- The moving ram of a screw jack, between the nut carrier and the clevis.
- Datum: the seat in the carrier that the tube's lower end presses on.
- Carrier: thread M60 x 1.5 up to 22 mm, then a plain 63 mm bore up to 28 mm.
- Inside: a 50 mm ball nut up to 26 mm. A turning collar, 50.6 mm outside, is guided by this part over 310 mm of travel.
- Outside: a 63 mm guide bush and a wiper. Fully lowered, the wiper's top stands 385 mm above the datum, and the ram can sink 5 mm more. The clevis must stay clear of it.
- Clevis: outside thread M54 x 1.5, 24 mm long.
- Load: 25 kN push and pull. Dust outside; the air inside must escape.
- 300 a year.

A nut and a collar inside ask for a 51 mm bore, and the bush outside asks for 63 mm. That settles a 6 mm wall, and the load agrees: the weakest section is the lower thread relief, 57.6 mm over 51 mm, at 25,000 / 563 mm² = 44 MPa. S355 is enough.

The tube is bored and turned, then ground to 62.92 mm so that hard chrome can be added against dust and wear. At 392 mm long it still stands 2 mm above the wiper when the ram sinks its last 5 mm.

The lower thread ends in a relief, and the plain part behind it centres in the carrier. The upper end has an internal M54 x 1.5 thread with its own relief, and an M4 hole for a locking screw. A 6 mm hole, 33 mm up, vents the inside and gives a pin spanner its grip.

The model, in OpenSCAD:

```openscad
// Push tube.

$fn = 96;
eps = 0.1;

RUN = 0.08;
BREAK = 0.5;
LEAD_IN = 1;
RELIEF_W = 4;  // thread reliefs
RELIEF_UNDER = 2.4;
RELIEF_OVER = 0.5;
CARRIER_FLOOR = 22;
REGISTER_Z = 44;
ROD_D = 63;
ROD_BORE = 51;
ROD_L = 392;
ROD_THREAD = 60;
ROD_VENT_D = 6;  // the vent also takes a pin spanner
ROD_VENT_Z = 33;
ROD_THREAD_L = REGISTER_Z - CARRIER_FLOOR + 1;
GRUB = 4;
GRUB_DROP = 4.5;
CLEVIS_THREAD = 54;
CLEVIS_THREAD_L = 24;
ROD_SOCKET = ROD_L - CLEVIS_THREAD_L - RELIEF_W;
SEAL_LEAD = 1;  // length of the 20 degree lead-in for a lip seal


// A place at radius r whose z points away from the axis and whose x lies along it.
module radial(r, angle, z) {
    rotate([0, 0, angle]) translate([r, 0, z]) rotate([0, 90, 0]) children();
}

// A hole through one wall of the tube, from the axis outwards.
module wall_hole(d, z) {
    radial(0, 90, z) cylinder(d = d, h = ROD_D / 2 + eps);
}

module tube_profile() {
    rod_r = (ROD_D - RUN) / 2;
    thread_r = ROD_THREAD / 2;
    under_r = (ROD_THREAD - RELIEF_UNDER) / 2;
    clevis_r = CLEVIS_THREAD / 2;
    over_r = (CLEVIS_THREAD + RELIEF_OVER) / 2;

    polygon([
        // rod thread and its relief
        [ROD_BORE / 2, 0],
        [thread_r - LEAD_IN, 0],
        [thread_r, LEAD_IN],
        [thread_r, ROD_THREAD_L - RELIEF_W],
        [under_r, ROD_THREAD_L - RELIEF_W],
        [under_r, ROD_THREAD_L],
        // rod and seal lead-in
        [rod_r, ROD_THREAD_L],
        [rod_r, ROD_L - SEAL_LEAD],
        [rod_r - SEAL_LEAD * tan(20), ROD_L],
        // clevis thread and its relief
        [clevis_r + BREAK, ROD_L],
        [clevis_r, ROD_L - BREAK],
        [clevis_r, ROD_SOCKET + RELIEF_W],
        [over_r, ROD_SOCKET + RELIEF_W],
        [over_r, ROD_SOCKET],
        [ROD_BORE / 2, ROD_SOCKET]
    ]);
}

module tube() {
    difference() {
        rotate_extrude() tube_profile();
        wall_hole(ROD_VENT_D, ROD_VENT_Z);
        wall_hole(GRUB, ROD_L - GRUB_DROP);
    }
}

tube();
```
